A drone's arm folds about a vertical M4 bolt. The moving half has a nylon knuckle between two nylon lugs, and the bush lets the bolt be tight while the knuckle still turns.
1. Knuckle: 30 mm tall, with a 6.0 mm eye. Its upper end has a recess 8.2 mm across and 0.9 mm deep.
2. The lugs stand 30.6 mm apart at the bolt and can spring together slightly.
3. The arm is slid in sideways with the bush already in the eye; the bush must not drop out.
4. Unlocked, the arm weighs 10 N with its centre 300 mm from the bolt. In flight a separate lock takes the load.
5. Hand-folded a few times a day, in grit and spray, without regular oiling.
6. 12,000 a year.

The bolt has to clamp something other than the knuckle, so the bush is longer than the knuckle: 30.4 mm against 30. The lugs close the last 0.2 mm onto its ends, and the knuckle keeps 0.3 mm of float under the bush's flange.

The unlocked arm brings 10 x 0.3 = 3 N m, or about 100 N at each end of the eye, which is light. Free-cutting brass runs well on nylon without oil, does not rust, and turns quickly from bar.

The outside is 5.9 mm for a running fit in the eye, and the bore 4.1 mm for the bolt. That leaves a 0.9 mm wall. A flange, 7.8 mm across and 1 mm thick, hangs in the recess, so the bush stays put while the arm is slid between the lugs. Both ends have 0.3 mm chamfers, which help it into the eye and past the lugs.

The part in OpenSCAD (millimetres):

```openscad
// Pivot bush.

$fn = 96;

BUSH_D = 5.9;
BUSH_BORE = 4.1;
BUSH_L = 30.4;
BUSH_FLANGE = [7.8, 1];  // diameter, height
CHAMFER = 0.3;

module bush() {
    r = BUSH_D / 2;
    bore = BUSH_BORE / 2;
    flange = BUSH_FLANGE[0] / 2;
    high = BUSH_FLANGE[1];

    rotate_extrude()
        polygon([
            [bore, 0],
            [r - CHAMFER, 0],
            [r, CHAMFER],
            [r, BUSH_L - high],
            [flange, BUSH_L - high],
            [flange, BUSH_L - CHAMFER],
            [flange - CHAMFER, BUSH_L],
            [bore, BUSH_L]
        ]);
}

bush();
```
